Status lamps sit on a circuit board at the back of a fan module; their light has to show at the front. Please design the piece that carries it. Datum: front face centre, x right, y inward, z up, mm.

The board's front face is y 68.4, with the lamps behind the fan's lower left corner hole at x -35.75, z -35.75. That hole is free: 4.3 in diameter, y 15 to 53. A steel plate behind it, y 53 to 54, has the same hole with a flat 1.25 off its axis, facing right and 18° down. The light leaves through a 2.2 hole in the 0.8 front sheet at x -36.5, z -38.

The piece goes into the fan from the front, before the fan joins the front sheet, and must neither turn nor rattle while the fan runs. Air reaches 60 °C. Quantity: 60,000 a year.

The two holes are 2.37 mm out of line, so a straight rod won't do. I mould a cranked one in clear polycarbonate, with a polished cavity parted along its axis.

A 4 mm rod fills most of the fan's hole and ends at y 66.8, leaving 1.6 for the lamps. In front of the fan it shifts sideways over 10.5 mm, a slope of about 13°, gentle enough to keep the light inside. The tip is 1.8 in diameter, 0.2 clear all round in the front sheet, and chamfered to find its hole.

A 5.4 collar stops the rod against the fan. Behind it four crush ribs, 6 long, measure 4.39 across in the 4.3 hole and hold the piece without glue. Since the tip is off the axis, the rod must not turn: a flat 1.2 from the centre runs along its rear end and fits the plate's keyed hole.

The part in CadQuery (millimetres):

```python
"""Light pipe. Origin: on the axis of the fan's corner hole, level with the front sheet's face; y runs inward.
x points from that axis to the lamp hole (down and 18° left in the module), z to the flat (right and 18° down)."""

import math

import cadquery as cq

THIN = 0.8
THICK = 1.0
PLAY = 0.2
SLIP = 0.3
FAN_DEPTH = 38
FAN_HOLES = 71.5
FAN_HOLE_D = 4.3
FAN_FRONT = 15
FAN_REAR = FAN_FRONT + FAN_DEPTH
CORNER = FAN_HOLES / 2
LAMP, LAMP_D = (-36.5, -38), 2.2
REAR = 74
BOARD_T, HOLDER_T = 1.6, 3
BOARD_BACK = REAR - THICK - HOLDER_T
BOARD_FRONT = BOARD_BACK - BOARD_T
PIPE_D, PIPE_FLAT, PIPE_END = 4, 1.2, BOARD_FRONT - 1.6
PIPE_OFFSET = (LAMP[0] + CORNER, LAMP[1] + CORNER)


def across(y, x=0):
    """The plane at depth y, centred on x; its normal points to the front, towards -y."""
    return cq.Workplane("XZ", origin=(x, y, 0))


def rod(x, d, start, end):
    """A round length of the pipe between two depths."""
    return across(start, x).circle(d / 2).extrude(start - end)


crank, shoulder = math.hypot(*PIPE_OFFSET), THIN + 2 * SLIP

bend = (
    across(3, crank)
    .circle(3 / 2)
    .workplane(offset=3 - (FAN_FRONT - 1.5))
    .center(-crank, 0)
    .circle(PIPE_D / 2)
    .loft()
)
pipe = (
    rod(crank, LAMP_D - 2 * PLAY, 0, shoulder)
    .union(rod(crank, 3, shoulder, 3))
    .union(bend)
    .union(rod(0, 5.4, FAN_FRONT - 1.5, FAN_FRONT))
    .union(rod(0, PIPE_D, FAN_FRONT, PIPE_END))
    .faces("<Y or >Y")
    .edges()
    .chamfer(0.4)
)

# four crush ribs hold it in the fan's hole
ribs = (
    cq.Sketch()
    .rect(PIPE_D + 1, 0.6)
    .rect(0.6, PIPE_D + 1)
    .circle(FAN_HOLE_D / 2 + 0.045, mode="i")
    .clean()
)
pipe = pipe.union(across(FAN_FRONT).placeSketch(ribs).extrude(-6))

# the flat that the fan plate keys
flat = cq.Workplane("XY", origin=(0, FAN_REAR - 1, PIPE_FLAT)).box(
    2 * PIPE_D, PIPE_END - (FAN_REAR - 1), PIPE_D - PIPE_FLAT, centered=(True, False, False)
)
result = pipe.cut(flat)
```
